One wheel on our engine's shaft has two jobs: it drives a generator by belt and it carries a crank pin. Distances run outwards along the shaft from the bearing's inner ring.

- The shaft is 3.99 mm, ends at 7 mm and has a flat, 1.5 mm from its axis, centred at 3.35 mm.
- A 1 mm spacer sits between ring and wheel.
- The belt is a round 1.8 mm cord running at 6.7 mm. The generator's pulley measures 12.8 mm at the cord's centre and must turn 1.8 to 2 times as fast as the shaft.
- The crank pin is an M2 screw through a sleeve with a 5 mm flange. It needs a seat at 8.5 mm, 7 mm from the axis, and 4 mm of thread. Seen from outside it stands 80 degrees clockwise from the flat's direction.

The pin carries 2.5 N at 1,500 rpm. Keep within 35 mm of the axis. The angle must not slip. 5,000 a year.

The belt ratio sets the diameter. A groove root of 22.6 mm puts the cord's centre on 24.4 mm, and 24.4 / 12.8 = 1.9. The rim is 25 mm, so the round-bottomed groove is 1.2 mm deep and 2 mm wide for the 1.8 mm cord.

The wheel is turned from 6061 aluminium, which is light and easy to thread, then drilled and tapped. It is 7.5 mm thick, from the spacer at 1 mm to the pin's seat at 8.5 mm. That leaves room for the radial M3 set screw and the groove side by side. The screw bears on the shaft's flat, so the crank angle is fixed by form and not by friction alone.

The M2 thread is 5 mm deep, parallel to the shaft. It misses the set screw because the two stand 80 degrees apart. At 7 mm radius it also leaves 3.3 mm of metal under the groove. The rims have 0.2 mm chamfers.

The part in CadQuery (millimetres):

```python
"""Crank pulley. z = 0 is the face against the spacer, 1 mm out from the bearing's inner ring;
+z points outwards along the shaft and +x in the direction of its flat."""

from math import cos, radians, sin, tan
import cadquery as cq

PITCH = {2: 0.4, 2.5: 0.45, 3: 0.5, 4: 0.7, 6: 1}  # ISO metric coarse
POINT = 0.5 / tan(radians(59))  # length of a drill's point over its diameter
FINE_EDGE = 0.2
SHAFT_D = 4
PULLEY_D, PULLEY_T, PULLEY_ROOT, PULLEY_GROOVE_AT, PULLEY_SET = 25, 7.5, 22.6, 1.8, 2.35
DISPLACER_THROW = 7
CRANK_TAP = 5
DISPLACER_A, PHASE = 297, 100  # this crank pin's angle, anticlockwise seen from outside, and its lead over the engine's other crank
POWER_A = DISPLACER_A - PHASE
FLAT_A = POWER_A - 180
GROOVE_W = 2


def polar(r, angle):
    return r * cos(radians(angle)), r * sin(radians(angle))


def tapped(size, depth, origin):
    """A blind tapped hole, down from the origin, with the drill's point."""
    drill = size - PITCH[size]
    drill_depth = depth + 2 * PITCH[size]
    return (
        cq.Workplane("XZ", origin=origin)
        .polyline([
            (0, 0),
            (size / 2, 0),
            (size / 2, -depth),
            (drill / 2, -depth),
            (drill / 2, -drill_depth),
            (0, -drill_depth - POINT * drill),
        ])
        .close()
        .revolve(360, (0, 0, 0), (0, 1, 0))
    )


def belt_groove(root, outer, z):
    return (
        cq.Workplane("XZ")
        .moveTo(root / 2 + outer / 4, z)
        .slot2D(outer / 2, GROOVE_W)
        .revolve(360, (0, 0, 0), (0, 1, 0))
    )


pulley = (
    cq.Workplane("XY")
    .circle(PULLEY_D / 2)
    .extrude(PULLEY_T)
    .edges("%CIRCLE")
    .chamfer(FINE_EDGE)
    .faces(">Z")
    .workplane()
    .hole(SHAFT_D)
    .faces(">Z")
    .edges(cq.selectors.RadiusNthSelector(0))
    .chamfer(FINE_EDGE)
)

set_screw = (
    cq.Workplane("YZ")
    .center(0, PULLEY_SET)
    .circle(3 / 2)
    .extrude(PULLEY_D)
)

result = (
    pulley
    .cut(belt_groove(PULLEY_ROOT, PULLEY_D, PULLEY_T - PULLEY_GROOVE_AT))
    .cut(tapped(2, CRANK_TAP, polar(DISPLACER_THROW, DISPLACER_A - FLAT_A) + (PULLEY_T,)))
    .cut(set_screw)
)
```
